A box is needed round the resolver and plugs at the rear of a servo motor; it also carries both cable receptacles. Take its front face as datum, distances rearward, x across and y up from the shaft axis.

In front, the shield has an 83.9 mm spigot, 6 long, with an O-ring. Its M4 threads lie on a 98 circle at 34°, 146°, 214° and 326°, and a 3 mm dowel at 304° stands 3 mm out. The contents reach 38 mm from the axis and 37.5 rearward; only the leads that rise into the receptacles come higher than 30 above the axis.

The receptacles stand on top at x = ±15, 26 from the datum. Each has a 25 mm square base, a 16 mm opening below for its leads, an O-ring 18 inside and M2.5 screws on a 19.8 square.

A flat lid closes the rear, with M4 screws on a 98 circle at 45° and its fellows. Its gasket is 80.6 by 87.4 and 2 thick. Staff tug on the cables. Jets of water must stay out. 1,000 a year.

Walls, hollow and flat top run straight from front to rear, so this is an extrusion in 6063-T6, cut to 41 mm and turned at both ends.

The outline is 92 mm square with corners on 116 mm, and the hollow is 80 mm across. That leaves 6 mm at the flats and room in the corners for two sets of screws on the 98 mm circle, all outside the seals. Under the receptacles the roof is 9 mm thick. The M2.5 holes are drilled 7.4 mm deep, so they stay blind and cannot leak.

The front bore takes the spigot and has a tapered lead-in for the O-ring. At the rear a recess 1.6 mm deep holds the 2 mm gasket, which the lid then squeezes by 20%.

The long M4 screws to the shield have their heads sunk 8.5 mm, below the lid. The dowel hole has 0.1 mm of slip, because the spigot already centres the box.

The model, in build123d:

```python
"""Feedback housing."""

import math
from build123d import *

EDGE = 0.3  # break on outside edges
CORNERS = (45, 135, 225, 315)
PITCH = {2.5: 0.45, 3: 0.5, 4: 0.7, 5: 0.8, 8: 1.25}
CLEAR = {4: 4.5, 5: 5.5}
REAM_STOCK = (0.2, 0.6)  # a reamed hole is drilled so much smaller, and so much deeper
FLANGE_T = 11
DOWEL_SLIP = 0.1
DOWEL_ROOM = 4
BODY_L = 158
SHIELD_T = 7
BOX_SPIGOT_D, BOX_SPIGOT_L = 84, 6
BOX_W, BOX_D, BOX_L = 92, 116, 41
BOX_BORE, BOX_ROOF = 80, 9
LID_CIRCLE = 98
LID_TAP = (4, 10.5, 13)
BOX_SCREW_ANGLES = (34, 146, 214, 326)
BOX_CBORE = (7.5, 8.5)
BOX_DOWEL = 3
BOX_DOWEL_ANGLE = 304
GASKET_SEAT_D, GASKET_SEAT_L = 88, 1.6
PORT_X, PORT_AT = 15, 202
PORT_D = 16
BASE_TAP = (2.5, 6, 7.4)
BASE_PITCH = 19.8
SHIELD_AT = FLANGE_T + BODY_L
BOX_AT = SHIELD_AT + SHIELD_T
DOWN = (Align.CENTER, Align.CENTER, Align.MAX)


def polar(radius, angle):
    return radius * math.cos(math.radians(angle)), radius * math.sin(math.radians(angle))


def on_circle(diameter, angles):
    return [polar(diameter / 2, a) for a in angles]


BASE_SCREWS = [(x * BASE_PITCH / 2, y * BASE_PITCH / 2) for x in (-1, 1) for y in (-1, 1)]


def outline(width, diameter):
    """A square whose corners lie on a circle."""
    with BuildSketch() as shape:
        Rectangle(width, width)
        Circle(diameter / 2, mode=Mode.INTERSECT)
    return shape.sketch


def half_section(points):
    """Half section of a turned piece, from (diameter, z)."""
    with BuildSketch(Plane.XZ) as shape:
        with BuildLine():
            Polyline(*[(d / 2, z) for d, z in points], close=True)
        make_face()
    return shape.sketch


def tapped(size):
    """What a drill and a tap take out, from z = 0 down."""
    d, thread, drilled = size
    with BuildPart() as hole:
        Cylinder(d / 2, thread, align=DOWN)
        Cylinder((d - PITCH[d]) / 2, drilled, align=DOWN)
    return hole.part


def reamed(d, depth):
    """What a drill and a reamer take out, from z = 0 down."""
    with BuildPart() as hole:
        Cylinder(d / 2, depth, align=DOWN)
        Cylinder((d - REAM_STOCK[0]) / 2, depth + REAM_STOCK[1], align=DOWN)
    return hole.part


def facing_front(z):
    """A work plane at z that looks toward the shaft end, with x as it is and y turned over."""
    return Plane(origin=(0, 0, z), x_dir=(1, 0, 0), z_dir=(0, 0, -1))


BOX_SEAT = [(BOX_SPIGOT_D + 1.2, 0), (BOX_SPIGOT_D, 1), (BOX_SPIGOT_D, BOX_SPIGOT_L + 2)]
BOX_TOP = Plane(origin=(0, BOX_W / 2, PORT_AT - BOX_AT), x_dir=(1, 0, 0), z_dir=(0, 1, 0))

with BuildPart() as box:
    extrude(outline(BOX_W, BOX_D), BOX_L)
    chamfer(box.edges().group_by(Axis.Z)[-1], EDGE)
    with BuildSketch():  # the hollow, with a thick roof for the receptacles' screws
        Circle(BOX_BORE / 2)
        with Locations((0, BOX_W / 2)):
            Rectangle(BOX_W, 2 * BOX_ROOF, mode=Mode.SUBTRACT)
    extrude(amount=BOX_L, mode=Mode.SUBTRACT)
    revolve(half_section([*BOX_SEAT, (0, BOX_SEAT[-1][1]), (0, 0)]), Axis.Z, mode=Mode.SUBTRACT)
    with Locations(Plane.XY.offset(BOX_L)):
        Cylinder(GASKET_SEAT_D / 2, GASKET_SEAT_L, align=DOWN, mode=Mode.SUBTRACT)
        with Locations(*on_circle(LID_CIRCLE, CORNERS)):
            add(tapped(LID_TAP), mode=Mode.SUBTRACT)
        with Locations(*on_circle(LID_CIRCLE, BOX_SCREW_ANGLES)):
            CounterBoreHole(CLEAR[4] / 2, BOX_CBORE[0] / 2, BOX_CBORE[1])
    with Locations(facing_front(0)), Locations(polar(LID_CIRCLE / 2, -BOX_DOWEL_ANGLE)):
        add(reamed(BOX_DOWEL + DOWEL_SLIP, DOWEL_ROOM), mode=Mode.SUBTRACT)
    with Locations(BOX_TOP), Locations((-PORT_X, 0), (PORT_X, 0)):
        Cylinder(PORT_D / 2, 2 * BOX_ROOF, align=DOWN, mode=Mode.SUBTRACT)
        with Locations(*BASE_SCREWS):
            add(tapped(BASE_TAP), mode=Mode.SUBTRACT)

result = box.part
```
